- Covers a steel carriage table and guides a thin steel sealing strip that passes over it.
- Datum: carriage centre, level with the base's top; x along travel.
- Table: 68 × 50 mm, top at 8.8. Six pads, 12 × 9 mm, rise to 11 at x 0 and ±25, y ±20.5; they carry the load plate above.
- Table threads: M3 at x ±12.5, y ±19.5.
- Strip: 28.5 mm wide. It arches over the table in a channel 29.5 mm wide, with its floor at 5, and must be pressed back toward the base at x ±40.
- Strip clamps at the base's ends: 31 mm wide, 2.2 high. The cover passes over them.
- Side access: grease nipple at x −7, z 3 and two M1.6 screw heads at x ±2, z 4.3, 1.6 mm high, on one side; a 12 mm wide sensor flag, up to z 6.5, on the other.
- Length: at most 117 mm.
- Dusty air; speed 1,000 mm/s; 600 a year.

The strip rubs on this cover at every stroke, so it is acetal. Moulding gives the thin shell, ribs and windows in one piece, with 1° of draft on shell and ribs and every opening reachable from above or below. The windows, only 2 mm deep, are straight.

It is 115 mm long and its top is at 10.8 mm. The six pads come through windows with 0.15 mm of play a side and stand 0.2 mm proud, so the load plate rests on steel. The roof over the table is 2 mm thick, and the skirt 1.5 mm.

A rib at x ±40 reaches down to 0.7 mm above the base and presses the strip down. Beyond it the noses slope down to 5.3 mm. Each nose has a notch 2.6 mm high, 0.4 mm above the clamp screws. Openings in the skirts leave the nipple, the two screw heads beside it and the flag free. Four countersunk M3 screws hold the cover flush.

The model, in CadQuery:

```python
"""X carriage cover."""

import math
import cadquery as cq

TABLE_UNDER = 0.7
TABLE_TOP = 8.8
PAD_TOP = 11
PRESSER_AT = 40                                 # from the cover's middle to its ribs that press the strip down
COVER_TOP, COVER_STEP, COVER_TIP, COVER_WALL, COVER_TAPER = 10.8, 0.9, 5.3, 1.5, 4
NOSE_NOTCH = 2.6                                # above the base's top: the cover's nose passes over the strip clamp and its screws
DRAFT = 1


class X:
    side = -1           # the motor's side, along the module's y; the sensors lie opposite
    room = 14           # half the width inside
    table = 25          # half the width of its table
    grease = -7         # the nipple, from the table's middle
    flat = 43           # half the length of the cover's flat
    nose = 57.5         # half the cover's length
    tool = (25, 20, 5, 4)   # the carriage's holes: half pitch along and across, thread, dowel
    pad = (12, 9)       # length and width of a pad
    cover_screws = (12.5, 19.5)
    flag = 12           # its length: the limits trip 1.5 or more outside the stroke

    strip = room + 0.25
    clamp = strip + 1.25


BOTH = (1, -1)


def mirrored(half):
    """A symmetric outline from its right half."""
    return half + [(-a, b) for a, b in half[::-1]]


def grid(a, b):
    return [(i * a, j * b) for i in BOTH for j in BOTH]


def pad_centres(m):
    return [(i * m.tool[0], s * (m.table - m.pad[1] / 2)) for i in (-1, 0, 1) for s in BOTH]


def cover_plan(m, inset=0):
    wide = m.table + COVER_WALL + 0.3 - inset
    half = [(m.nose - inset, COVER_TAPER - wide), (m.nose - inset, wide - COVER_TAPER), (m.flat, wide)]
    points = mirrored([(m.flat, -wide), *half])
    return cq.Sketch().polygon([*points, points[0]]).vertices("<X or >X").fillet(4 - inset)


def cover_room(m):
    """What a carriage cover leaves free: its inside but for the two pressing ribs, and a notch in each nose and skirt."""
    roof = mirrored([(m.nose, 0), (m.nose, COVER_TIP - COVER_WALL), (m.flat, TABLE_TOP - 0.5), (m.flat - 0.3, TABLE_TOP)])
    under = cq.Workplane("XY", origin=(0, 0, TABLE_UNDER))
    p = (
        under.placeSketch(cover_plan(m, COVER_WALL)).extrude(COVER_TOP, taper=DRAFT)
        .intersect(cq.Workplane("XZ").polyline(roof).close().extrude(2 * m.table, both=True))
    )
    spread = 2 * TABLE_TOP * math.tan(math.radians(DRAFT))
    for e in BOTH:
        notch = (
            cq.Workplane("XY", origin=(e * (m.nose - 1), 0, TABLE_UNDER))
            .rect(3.4, 2 * (m.clamp + 1))
            .workplane(offset=NOSE_NOTCH - TABLE_UNDER)
            .rect(3, 2 * m.clamp)
            .loft()
        )
        rib = (
            cq.Workplane("XY", origin=(e * PRESSER_AT, 0, TABLE_UNDER))
            .rect(1, 2 * m.strip - 4)
            .workplane(offset=TABLE_TOP)
            .rect(1 + spread, 2 * m.strip - 4 + spread)
            .loft()
        )
        p = p.union(notch).cut(rib)
    for x, y, long in (
        (math.copysign(1.5, m.grease), m.side * (m.table + 1), 20),
        (0, -m.side * (m.table + 1), m.flag + 2),
    ):
        p = p.union(
            cq.Workplane("XY", origin=(0, 0, TABLE_UNDER))
            .center(x, y)
            .rect(long, 5)
            .extrude(6.3, taper=5)
        )
    return p


m = X

shoulder = COVER_TOP - COVER_STEP
roof = mirrored([(m.nose, 0), (m.nose, COVER_TIP), (m.flat, shoulder)])

p = (
    cq.Workplane("XY", origin=(0, 0, TABLE_UNDER))
    .placeSketch(cover_plan(m))
    .extrude(COVER_TOP, taper=DRAFT)
    .intersect(cq.Workplane("XZ").polyline(roof).close().extrude(2 * m.table, both=True))
)
p = (
    p.edges()
    .filter(lambda e: min(v.Z for v in e.Vertices()) > 2 and abs(e.Center().x) > m.flat + 1)
    .fillet(0.6)
)

flat = (
    cq.Workplane("XY", origin=(0, 0, TABLE_UNDER))
    .rect(2 * m.flat + 0.6, 2 * (m.table + COVER_WALL + 0.3))
    .extrude(COVER_TOP - TABLE_UNDER, taper=DRAFT)
    .faces(">Z")
    .edges()
    .chamfer(0.5)
)
pads = (
    cq.Workplane("XY", origin=(0, 0, TABLE_TOP))
    .pushPoints(pad_centres(m))
    .rect(m.pad[0] + 0.3, m.pad[1] + 0.3)
    .extrude(PAD_TOP)
)

result = (
    p.union(flat)
    .cut(cover_room(m))
    .cut(pads)
    .copyWorkplane(cq.Workplane("XY", origin=(0, 0, COVER_TOP)))
    .pushPoints(grid(*m.cover_screws))
    .cskHole(3.2, 6.7, 90)
)
```
